The top of a robot's plastic tub needs a deck that closes it round a lift-out goods bin and keeps out the rain that gets under the lid. Sizes in mm from a point on the rim's centreline, 8 ahead of its middle, x forward.

- Tub rim: x from −355 to 339, y = ±255, corner radius 50. It falls 4.5° toward the front, while the bin stands upright. Metal rails lie below, with M4 nuts at x = −280, −100, 80 and 260, y = ±238, and at x = 310, y = ±110; the two at x = 80 hold the bin's ears.
- Bin: its rim is 437 × 448, centred at x = 64, with a 28 wide ear on each side at x = 80, out to y = ±246.
- Lid: its underside is 10 above the deck and carries a soft seal, 10 wide and 7 high, along the bin's edge. Squeeze it by 2; that takes 105 N.
- A lid actuator's 8 mm rod sweeps x from −307 to −268 at y = 150. A latch striker enters at x = 310, y = 0. The latch's two M4 screws, at y = ±27, clamp it to the rail and not to the deck.
- A sensor mast, 216 wide, stands behind x = −171 and is slid in from the front.
- Hinge screws at x = −336, y = ±126 and ±174 must clamp metal on metal.
- Leads: four glands for 20 mm holes at x = −312, y = −36, 0, 36 and 72; two 3 mm leads at x = −334, y = ±225, sealed by the feet of the safety edges they serve; and the lid light's 10 mm plug, which hangs through at x = −318, y = −195 and swings forward as the lid opens.
- 2,000 a year.

Water will run over this deck, so the mouth and the slots get raised edges. That many collars and ribs on one plate call for a moulding, in ASA because it stands sun and rain.

The plate is 3.5 mm thick and covers the full rim. Its mouth is 440 × 449 mm, with a 5 mm curb. With the lid's underside at 10 mm, the curb squeezes the 7 mm seal to 5. A lip 10 mm deep under the mouth stiffens the edge. The curb steps out round the bin's two ears.

The actuator's slot has an 8 mm collar, since it stays open beside a moving rod. The striker's has 4 mm. The mast stands on two ribs as high as the curb it slides over, and the gap between them lets water out.

Screw holes are oversize for metal sleeves, so the plastic isn't crushed and hinge forces pass to the rails. Only the latch's two have no sleeves: they are 9 mm wide, so that the screws' heads pass through to the rail, and have 4 mm collars. All walls are drafted along one direction, so a two-plate mould without slides makes the piece.

CAD program (CadQuery, mm):

```python
"""Rim deck. Closes the tub round the liner, bedded in adhesive sealant all round. z = 0 is the plate's upper face; the tub's rim lies 3.5 below it. Leads pass the deck in glands, a slot and two small holes; a curb and collars keep the rain that runs over it out of the mouth and the slots."""

import math
import cadquery as cq

LIMITER, LIMITER_PLAY = {4: (4.3, 6), 5: (5.3, 10), 6: (6.4, 10)}, 0.2  # sleeves in the plastic walls, so that each screw clamps metal on metal
GLAND_HOLE = 20
TUB_REAR = -355
TUB_FRONT = 339
TUB_Y = 255
TUB_CORNER = 50
DECK_T, DECK_LIP_H, MOUTH, MOUTH_X, CURB_H = 3.5, 10, (440, 449), 64, 5
LINER_EAR = (28, 246)
LINER_BUSH = (4.3, 8, 14)
COLLAR_H = 4
SLOT_COLLAR_H = 8
COLLAR_W = 2.5
LID_OVER = 1
HINGE_Y = 150
LEAF_HOLE = 20
HINGE_X = TUB_REAR - LID_OVER
LUG = (-276, 18.5)
ACTUATOR_Y = 150
EDGE_INSET = 4
EDGE_ARC = 65
EDGE_END = (16, 12)
LID_LEAD = (-318, -195)
LEAD_SLOT = (-8, 22, 14)
LATCH_X = 310
LATCH_HOLES = 27
RAIL_MID = -10
RAIL_Y = 238
RAIL_SCREWS = (-270, -90, 90, 270)
MAST_Y = 108
SHELF_X = -171


def sin(a):
    return math.sin(math.radians(a))


def cos(a):
    return math.cos(math.radians(a))


def turned(p, a):
    return p[0] * cos(a) - p[1] * sin(a), p[0] * sin(a) + p[1] * cos(a)


def centred(x, size, grown=0):
    """The sides x0, x1, y0, y1 of a rectangle about (x, 0)."""
    return x - size[0] / 2 - grown, x + size[0] / 2 + grown, -size[1] / 2 - grown, size[1] / 2 + grown


def both_sides(half):
    """Corners on +y, and their mirror images."""
    return [*half, *((x, -y) for x, y in reversed(half))]


def shifted(points, by):
    """The corners of an open path, moved to the left of its run."""
    corners = [cq.Vector(*p) for p in points]
    runs = [(q - p).normalized() for p, q in zip(corners, corners[1:])]
    out = []
    for c, a, b in zip(corners, runs[:1] + runs, runs + runs[-1:]):
        q = c + cq.Vector(-a.y - b.y, a.x + b.x) * (by / (1 + a.dot(b)))
        out.append((q.x, q.y))
    return out


def block(sides, z, height, r, taper):
    """A drafted block with rounded corners, from z on."""
    x0, x1, y0, y1 = sides
    profile = cq.Sketch().rect(x1 - x0, y1 - y0).vertices().fillet(r)
    return cq.Workplane("XY", origin=((x0 + x1) / 2, (y0 + y1) / 2, z)).placeSketch(profile).extrude(height, taper=taper)


def pins(points, z, d, tip, length):
    """Drafted pins that stand on z."""
    cone = cq.Solid.makeCone(d / 2, tip / 2, length)
    return cq.Workplane("XY", origin=(0, 0, z)).pushPoints(points).eachpoint(lambda loc: cone.moved(loc), True)


def hinge_screws(apart):
    return [(HINGE_X + LEAF_HOLE, s * HINGE_Y + y) for s in (1, -1) for y in (-apart, apart)]


LOWER_LEAF_HOLE = 24
LATCH_SCREWS, FRONT_RAIL_SCREWS = ([(LATCH_X, s * y) for s in (1, -1)] for y in (LATCH_HOLES, 110))
STRIKER_SLOT = (LATCH_X - 16, LATCH_X + 16, -4, 4)
DECK_SCREWS = [(RAIL_MID + x, s * RAIL_Y) for s in (1, -1) for x in RAIL_SCREWS] + FRONT_RAIL_SCREWS
LINER_SCREWS = [(RAIL_MID + RAIL_SCREWS[2], s * RAIL_Y) for s in (1, -1)]
RIM_SCREWS = [p for p in DECK_SCREWS if p not in LINER_SCREWS]


def with_ears(size, r, x, ear, reach, ear_r):
    """A rectangle round the hold, with an ear at x on each side."""
    long, wide = size[0] / 2, size[1] / 2
    corners = both_sides([(long, wide), (x + ear / 2, wide), (x + ear / 2, reach), (x - ear / 2, reach), (x - ear / 2, wide), (-long, wide)])
    return (
        cq.Sketch()
        .polygon([*corners, corners[0]])
        .vertices("not(<X or >X or <Y or >Y)")
        .fillet(3)
        .reset()
        .vertices("<X or >X")
        .fillet(r)
        .reset()
        .vertices("<Y or >Y")
        .fillet(ear_r)
        .reset()
    )


DATA_GLAND = (-312, 36)
STOP_GLAND = (-312, 72)
MAST_GLANDS = [(-312, 0), (-312, -36)]
ACTUATOR_SLOT = (LUG[0] - 36, LUG[0] + 12, ACTUATOR_Y - 8, ACTUATOR_Y + 8)
LID_LEAD_SLOT = (LID_LEAD[0] + LEAD_SLOT[0], LID_LEAD[0] + LEAD_SLOT[1], LID_LEAD[1] - LEAD_SLOT[2] / 2, LID_LEAD[1] + LEAD_SLOT[2] / 2)
REAR_CORNER, EDGE_R = (TUB_REAR + TUB_CORNER, TUB_Y - TUB_CORNER), TUB_CORNER - EDGE_INSET
EDGE_LEAD = [c + d for c, d in zip(REAR_CORNER, turned((EDGE_END[1] / 2, EDGE_R - EDGE_END[0] + 5), EDGE_ARC))]
EDGE_LEADS = [(EDGE_LEAD[0], s * EDGE_LEAD[1]) for s in (1, -1)]

ear_x = LINER_SCREWS[0][0] - MOUTH_X
bay, reach = LINER_EAR[0] + 3, LINER_EAR[1] + 1

deck = block((TUB_REAR, TUB_FRONT, -TUB_Y, TUB_Y), -DECK_T, DECK_T, TUB_CORNER, 1)
deck = deck.union(block(centred(MOUTH_X, MOUTH, 3), -DECK_T, -DECK_LIP_H, 19, 1.5))
curb = with_ears([size + 2 * DECK_T + 1 for size in MOUTH], 20, ear_x, bay + 2 * DECK_T, reach + DECK_T, 8 + DECK_T)
deck = deck.union(cq.Workplane("XY", origin=(MOUTH_X, 0, 0)).placeSketch(curb).extrude(CURB_H, taper=1.5))
deck = deck.cut(block(centred(LINER_SCREWS[0][0], (bay, 2 * reach)), 0, CURB_H, 8, -1.5))
deck = deck.cut(block(centred(MOUTH_X, MOUTH), -DECK_T - DECK_LIP_H, DECK_T + DECK_LIP_H + CURB_H, 16, -1.5))

# the mast stands on two ribs, as high as the curb that it slides in over; the gap between them drains it
path = [(TUB_REAR + 1, -MAST_Y), (SHELF_X - 4, 3 - MAST_Y), (SHELF_X, 7 - MAST_Y), (SHELF_X, -10)]
rib = cq.Workplane("XY").polyline(path + shifted(path, DECK_T)[::-1]).close().extrude(CURB_H, taper=1.5)
deck = deck.union(rib).union(rib.mirror("XZ"))

for opening, r, high in ((ACTUATOR_SLOT, 5, SLOT_COLLAR_H), (LID_LEAD_SLOT, 5, SLOT_COLLAR_H), (STRIKER_SLOT, 2, COLLAR_H)):
    x0, x1, y0, y1 = opening
    collar = (x0 - COLLAR_W, x1 + COLLAR_W, y0 - COLLAR_W, y1 + COLLAR_W)
    deck = deck.union(block(collar, 0, high, r + COLLAR_W, 2))
    deck = deck.cut(block(opening, -DECK_T, DECK_T + high, r, -2))

deck = deck.union(pins(LATCH_SCREWS, 0, 9 + 2 * COLLAR_W, 8.7 + 2 * COLLAR_W, COLLAR_H))
deck = deck.cut(pins(LATCH_SCREWS, -DECK_T, 9, 9.4, DECK_T + COLLAR_H))

for points, d in (
    (RIM_SCREWS + hinge_screws(LOWER_LEAF_HOLE), LIMITER[4][1] + LIMITER_PLAY),
    (LINER_SCREWS, LINER_BUSH[1] + LIMITER_PLAY),
    (EDGE_LEADS, 3.5),
    ([STOP_GLAND, DATA_GLAND, *MAST_GLANDS], GLAND_HOLE - 0.1),
):
    deck = deck.cut(pins(points, -DECK_T, d, d + 0.2, DECK_T))

result = deck
```
